The reclining back of a therapy chair has an upright on each side. Each turns on the chair's hinge and carries the back's cross members.

From the hinge axis:
- Hinge: a bronze bush of 22.2 mm outside diameter and 25.4 mm length, pressed in across the upright.
- Cross members 38.1 mm square meet its inner side at heights of 95 and 625 mm.
- A hand rail joins its outer side at 132 and 566 mm.
- A stop on the chair meets its lower tail when the back is upright, and its rear face just above the hinge when it is flat. The stop's top is 19 mm below the axis, and its front face 19 mm behind it.
- Load on each upright: 6.2 kN along it between hinge and cross members, and 640 N fore and aft.
- The top end must be closed.
- Two in each chair, so 400 a year.

Rectangular tube of 25.4 x 38.1 mm with 3 mm walls suits the neighbours directly. Its 25.4 mm width equals the bush's length, and its 38.1 mm depth lies flush with the cross members. S235 tube is sawn to length and welded, with no tool to pay for.

The bar is 690 mm long. It ends 655 mm above the hinge, just over the upper cross member, where a bought plug closes it. Below the hinge a tail of 35 mm meets the stop.

The weakest section is at the hinge, where the bush's hole cuts two walls. About 200 mm² remain, so 6.2 kN gives some 31 MPa. Between hinge and lower cross member the 640 N adds only 640 x 0.095 = 61 N m. The hole is reamed so that the bush presses in round.

CAD program (build123d, mm):

```python
"""Back bar."""

import math
from build123d import *

WALL = 3
CORNER = 4
HINGE_Z = 690
HINGE_BUSH = 22.225
BACK_BAR_W = 25.4
BACK_BAR_D = 38.1
BACK_BAR_Z = (655, 1345)


def span(size):
    return size if isinstance(size, tuple) else (-size / 2, size / 2)


def spot(axis, level, at):
    """The point at that level on an axis; at gives its other two coordinates, in the order x, y, z."""
    return Vector({"X": (level, at[0], at[1]), "Y": (at[0], level, at[1]), "Z": (at[0], at[1], level)}[axis])


def unit(way):
    return spot(way[-1], -1 if way[0] == "-" else 1, (0, 0))


def facing(way, level=0, at=(0, 0)):
    """A place whose z points that way."""
    return Location(Plane(spot(way[-1], level, at), x_dir=(0, 1, 0) if way[-1] == "X" else (1, 0, 0), z_dir=unit(way)))


def route(corners, closed=False):
    """Lines and arcs through (point, radius) corners."""
    stops = []
    for k, (p, r) in enumerate(corners):
        if not r:
            stops.append((p, None, p))
            continue
        back, on = (corners[k - 1][0] - p).normalized(), (corners[(k + 1) % len(corners)][0] - p).normalized()
        half = math.radians(back.get_angle(on)) / 2
        stops.append((p + back * (r / math.tan(half)), p + (back + on).normalized() * (r / math.sin(half) - r), p + on * (r / math.tan(half))))
    edges = []
    for k, (start, middle, end) in enumerate(stops):
        if middle is not None:
            edges.append(Edge.make_three_point_arc(start, middle, end))
        following = stops[(k + 1) % len(stops)][0]
        if (closed or k < len(stops) - 1) and (following - end).length > 1e-6:
            edges.append(Edge.make_line(end, following))
    return Wire(edges)


def outline(points, axis="Z", level=0):
    """A sketch across an axis; a point's third number is the radius of that corner."""
    return Face(route([(spot(axis, level, p), p[2] if len(p) > 2 else 0) for p in points], closed=True))


def oblong(x, y, r=0):
    (x0, x1), (y0, y1) = span(x), span(y)
    return [(x0, y0, r), (x1, y0, r), (x1, y1, r), (x0, y1, r)]


def prism(points, ends, axis="Z", mode=Mode.ADD):
    start, end = span(ends)
    extrude(outline(points, axis, start), amount=abs(end - start), dir=unit(axis) * math.copysign(1, end - start), mode=mode)


def rod(d, ends, at=((0, 0),), axis="Z", mode=Mode.ADD):
    start, end = span(ends)
    with Locations(*[facing(axis, (start + end) / 2, p) for p in at]):
        Cylinder(d / 2, abs(end - start), mode=mode)


def hole(d, ends, at=((0, 0),), axis="Z"):
    rod(d, ends, at, axis, Mode.SUBTRACT)


def box_tube(w, h, ends, axis="Z", wall=WALL, r=CORNER):
    prism(oblong(w, h, r), ends, axis)
    prism(oblong(w - 2 * wall, h - 2 * wall, max(r - wall, 0)), ends, axis, Mode.SUBTRACT)


z0, z1 = (z - HINGE_Z for z in BACK_BAR_Z)
with BuildPart() as bar:
    box_tube(BACK_BAR_W, BACK_BAR_D, (z0, z1))
    hole(HINGE_BUSH, BACK_BAR_W, axis="X")

result = bar.part
```
